This small link connects a servo's lever to the collar of a drone's tilting lance. The two pivot axes are parallel and 36 mm apart. At each end it runs on a fixed steel bush, with a 5 mm journal that is 4.4 mm long between a flat face and a 7 mm flange. In normal work it carries up to 35 N, pulling or pushing. If the servo stalls against the lower stop, it is pushed with up to 270 N. It swings through a wide angle at both ends, in dust, and nobody will oil it. Side play should be kept small, or the lance rattles. We need 30 a year and won't pay for a tool.

Dry running on steel and no tool point to sintered PA12, which slides on the bushes without oil. The link is 4 mm thick on a 4.4 mm journal, which leaves 0.4 mm of side play. The bores are 5.3 mm.

Round each bore the eye is 9.2 mm across, so two walls of nearly 2 mm remain, together about 15 mm². At 35 N that is 2.3 MPa, and at 270 N 18 MPa. The middle narrows to a waist of 4.6 mm, with wider shoulders leading into the eyes. All outer edges have a 0.6 mm chamfer.

The stall push is the weak spot. With hinged ends the waist would buckle at about π² × 1,700 × 22 / 36² = 285 N, only just above 270 N. The shoulders help, but I want this case tested, or the servo's travel limited short of the stop.

CAD program (OpenSCAD, mm):

```openscad
// Tilt link.

$fn = 96;

RUN = 0.3;  // play in printed bearings
LINK_L = 36;
LINK_T = 4;
SMALL_BUSH = [5, 4.4, 7, 0.8, 3.2];  // journal, its length, flange, its thickness, bore
CHAMFER = 0.6;
eps = 0.01;

// disc with both rims chamfered
module disc(r) {
    rotate_extrude()
        polygon([
            [0, 0],
            [r - CHAMFER, 0],
            [r, CHAMFER],
            [r, LINK_T - CHAMFER],
            [r - CHAMFER, LINK_T],
            [0, LINK_T]
        ]);
}

// chamfered bar with round ends, centred on x
module slot(x, length, width) {
    hull()
        for (side = [-1, 1])
            translate([x + side * (length - width) / 2, 0, 0])
                disc(width / 2);
}

difference() {
    union() {
        slot(LINK_L / 2, LINK_L + 4.6, 4.6);
        for (x = [5, LINK_L - 5])
            slot(x, 13, 6.6);
        for (x = [0, LINK_L])
            translate([x, 0, 0])
                disc(4.6);
    }
    for (x = [0, LINK_L])
        translate([x, 0, -eps])
            cylinder(r = (SMALL_BUSH[0] + RUN) / 2, h = LINK_T + 2 * eps);
}
```
